Two uprights hold a bar of microphones above the steel deck of an outdoor target unit. Design the upright.

- Datum: the deck's top face. The upright stands square on it and is welded there. A 4 mm hole through the deck, on the upright's axis, vents and drains whatever is hollow above it.
- Its top is at 228 mm. An aluminium bracket slips over the last 24 mm, with a socket made to suit.
- An M6 screw in the bracket, 12 mm below the top, enters from the rear. It must lock the bracket against turning and lifting, yet come out for service.
- A bracing plate is welded to the front between 170 and 202 mm.
- Load: a 100 N knock at the top from any side, besides half of a 4.4 kg array.
- Bare metal, in all weathers.
- Quantity: 600 a year, two per unit.

A knock can come from any side, so a round tube suits: it is equally stiff all round and fits a bored socket. I choose 304, 22 × 1.2 mm, which welds to the deck and needs no paint.

The brace helps only fore and aft. Sideways the foot takes the full moment, 100 N × 228 mm = 22.8 N m. Over 387 mm³ that is 59 MPa, well under yield.

The one machined feature is a 6.6 mm hole through the rear wall, 12 mm below the top. The bracket's M6 screw passes through it and presses on the inside of the far wall, which pinches that wall against the socket. The screw also stands in the hole, so the bracket can neither lift nor turn off. A thread in a 1.2 mm wall would have little more than one turn, so the thread stays in the bracket.

The model, in CadQuery:

```python
"""Post."""

import cadquery as cq

CLEAR = {3: 3.4, 4: 4.5, 5: 5.5, 6: 6.6, 8: 9, 10: 11}
TUBE_D, TUBE_WALL = 22, 1.2
POST_L = 228
POST_SCREW = 12

post = cq.Workplane("XY").circle(TUBE_D / 2).circle(TUBE_D / 2 - TUBE_WALL).extrude(POST_L)

# the bracket's screw enters here
screw_hole = (
    cq.Workplane("XZ", origin=(0, 0, POST_L - POST_SCREW))
    .circle(CLEAR[6] / 2)
    .extrude(-TUBE_D)
)

result = post.cut(screw_hole)
```
